All connections of a wafer pre-aligner enter from below through one panel, flush in a recess of 132 x 131 x 2.5 mm with corners of R6.5, over an opening of 101 x 124 mm and on M3 threads spaced 118 x 88. From its centre (x lengthwise, y across) it holds a power inlet with a 21 mm barrel and M2.5 screws on a 21.4 mm square at (-31.5, -46.5), an M12 fuse holder with a flat 5.3 mm from its axis at (1.5, -48), an M6 push button at (-42, 0), an M8 vacuum fitting at (-42.5, 29), and nine-pin D-sub connectors, with shells up to 18.8 x 9.2 mm and M3 jack screws 25 mm apart across, at (-10, 11.5) and (-10, -24). Plugs are pushed in and the fuse cap is turned by hand; 400 panels a year.

This is a flat plate with many holes, some of them not round, so I cut it by laser from 5052 sheet. Only the four countersinks need a second cutting operation. It is anodised.

The sheet is 2.5 mm thick, which fills the recess. It also takes the countersunk M3 heads, whose cone is 1.9 mm deep; 1.5 mm sheet would be cut through. The outline of 131 x 130 mm leaves 0.5 mm all round. The panel rests on 15 mm of ledge at each end, where its screws are, and on 3 mm along the sides.

Round holes are 0.4 mm larger than the barrel or thread they take. The fuse holder's hole is a D with its flat 5.5 mm from the axis, so the holder can't turn along with its cap.

Each serial port gets a D-shaped cut-out of 19.6 x 10 mm, 0.4 mm clear of the larger shell on the two parallel sides and 0.3 mm on the slanted ones, and two 3.4 mm holes for its jack screws.

The model, in build123d:

```python
"""Connector panel."""

from build123d import *

DOWN = (Align.CENTER, Align.CENTER, Align.MAX)
PZ = (0, 0, 1)
NZ = (0, 0, -1)
CLEAR = {2.5: 2.9, 3: 3.4, 4: 4.5}
SUNK_HEAD = 2.24  # ISO 10642: the head's diameter over the thread's
PLATE_T = 2.5
PLATE_R = 6
PANEL_X, PANEL_L, PANEL_W = -61, 131, 130
PANEL_SCREWS = (118, 88)
POWER_AT = (-92.5, -46.5)
POWER_D = 21
POWER_SCREWS = 21.4
PANEL_PLAY = 0.4
HOST_AT, ROBOT_AT = (-71, 11.5), (-71, -24)
JACK_PITCH = 25
DSUB_CUT_OUT = (19.6, 10, 2.8)
FUSE_AT = (-59.5, -48)
FUSE_THREAD = 12
FUSE_FLAT = 5.3  # from the axis; in the panel's D it keeps the holder from turning with its cap
BUTTON_AT = (-103, 0)
BUTTON_THREAD = 6
INLET_AT = (-103.5, 29)
INLET_THREAD = 8


def corners(pitches, x=0, y=0):
    """The four corners of a rectangular pattern about x, y."""
    return [(x + i * pitches[0] / 2, y + j * pitches[1] / 2) for j in (-1, 1) for i in (-1, 1)]


def facing(point, way):
    """A place whose z axis points the given way."""
    return Plane(origin=point, z_dir=way).location


def bore(d, depth):
    Cylinder(d / 2, depth, align=DOWN, mode=Mode.SUBTRACT)


def countersink(d, depth):
    """The clearance hole and seat of an ISO 10642 screw."""
    bore(CLEAR[d], depth)
    Cone(d / 2, SUNK_HEAD * d / 2, (SUNK_HEAD - 1) * d / 2, align=DOWN, mode=Mode.SUBTRACT)


def dsub_outline(long, high, radius, at=(0, 0)):
    """The D of a D-subminiature shell: flanks at 10 degrees, the long side toward -x."""
    with BuildSketch() as section:
        with Locations(at):
            Trapezoid(long, high, 80, rotation=-90)
        fillet(section.vertices(), radius)
    return section.sketch


def on_panel(at):
    return (at[0] - PANEL_X, at[1])


with BuildPart() as panel:
    with BuildSketch():
        RectangleRounded(PANEL_L, PANEL_W, PLATE_R)
        for at, d in ((POWER_AT, POWER_D), (FUSE_AT, FUSE_THREAD), (BUTTON_AT, BUTTON_THREAD), (INLET_AT, INLET_THREAD)):
            with Locations(on_panel(at)):
                Circle((d + PANEL_PLAY) / 2, mode=Mode.SUBTRACT)
        with Locations(on_panel(FUSE_AT)), Locations((FUSE_FLAT + PANEL_PLAY / 2, 0)):
            Rectangle(FUSE_FLAT, FUSE_THREAD, align=(Align.MIN, Align.CENTER))
        with Locations(on_panel(POWER_AT)), GridLocations(POWER_SCREWS, POWER_SCREWS, 2, 2):
            Circle(CLEAR[2.5] / 2, mode=Mode.SUBTRACT)
        with Locations(on_panel(HOST_AT), on_panel(ROBOT_AT)), GridLocations(0, JACK_PITCH, 1, 2):
            Circle(CLEAR[3] / 2, mode=Mode.SUBTRACT)
    extrude(amount=PLATE_T)
    for at in (HOST_AT, ROBOT_AT):
        extrude(dsub_outline(*DSUB_CUT_OUT, on_panel(at)), amount=PLATE_T, dir=PZ, mode=Mode.SUBTRACT)
    with Locations(*[facing((x, y, 0), NZ) for x, y in corners(PANEL_SCREWS)]):
        countersink(3, PLATE_T)

result = panel.part
```
